A servo's output shaft needs a lower bearing in an aluminium deck 1.4 mm thick, in a reamed 2.5 mm hole whose upper mouth is chamfered to 2.7 mm, with a sensor directly under the deck. Taking the deck's upper face as zero, the shaft's steel stem is 1.485 mm across and turns at up to 294 rpm with 14 N of side load; a gear that runs loose on the same stem has a hub 2.05 mm across whose end stands at 0.4 mm, passes on a 30 N push toward the deck, and must stay roughly centred while the stem is still missing during assembly. Another gear's wheel sweeps over the spot at 0.85 mm, and the yearly need is 10,000.

This one piece is a radial bearing, a thrust face and an assembly aid. Phosphor bronze runs well against a steel stem with grease, and all its faces are round, so it is turned in one chucking.

The body is 2.53 mm across for a press fit in the 2.5 mm hole, and 1.3 mm long, so it ends 0.1 mm short of the sensor. The bore is 1.5 mm, 0.015 mm over the stem; 14 N over about 1.5 × 1.65 mm is 6 MPa. Pressing the body in with 0.03 mm of grip closes the bore by about 0.015 to 0.03 mm, enough to bind the stem, so the bore is sized back to 1.5 mm afterwards: a sizing pin is pushed right through it before the sensor is fitted.

A 3.4 mm flange rests on the deck and carries the 30 N push at about 9 MPa, so the press fit doesn't have to. It is 0.65 mm high, 0.2 mm under the passing wheel. A cup 2.2 mm across and 0.3 mm deep is sunk in its top: the gear's hub stands in it and stays put until the stem comes through. The cup's mouth widens to 2.6 mm to guide the hub in.

The model, in FreeCAD:

```python
"""Lower bush. The output's second bearing; its flange takes inward thrust to the deck, and its cup holds the loose gear's hub until the stem comes through.
Z counts from the base of the servo's case, so the deck's upper face lies at 13.2. The bore is drawn as sized after pressing."""

import math

import FreeCAD as App
import Part
from FreeCAD import Vector

DECK = 13.2
LEAD_IN = 0.1
BUSH_BORE = 1.5
BUSH_SEAT = 2.5
BUSH_GRIP = 0.03
BUSH_LONG = 1.3
BUSH_FLANGE_D, BUSH_TOP = 3.4, DECK + 0.65
CUP_D, CUP_MOUTH, CUP_ANGLE, CUP_FLOOR = 2.2, 2.6, 120, BUSH_TOP - 0.3

flange = Part.makeCylinder(BUSH_FLANGE_D / 2, BUSH_TOP - DECK, Vector(0, 0, DECK))
seat = Part.makeCylinder((BUSH_SEAT + BUSH_GRIP) / 2, BUSH_LONG, Vector(0, 0, DECK - BUSH_LONG))
bush = flange.fuse(seat).removeSplitter()

foot = [e for e in bush.Edges if abs(e.CenterOfMass.z - (DECK - BUSH_LONG)) < 1e-4]
bush = bush.makeChamfer(LEAD_IN, foot)

cone_height = CUP_MOUTH / 2 / math.tan(math.radians(CUP_ANGLE / 2))
bore = Part.makeCylinder(BUSH_BORE / 2, BUSH_TOP)
mouth = Part.makeCone(0, CUP_MOUTH / 2, cone_height, Vector(0, 0, BUSH_TOP - cone_height))
cup = Part.makeCylinder(CUP_D / 2, BUSH_TOP - CUP_FLOOR, Vector(0, 0, CUP_FLOOR))
bush = bush.cut(bore).cut(mouth).cut(cup)

result = bush
Part.show(result)
```
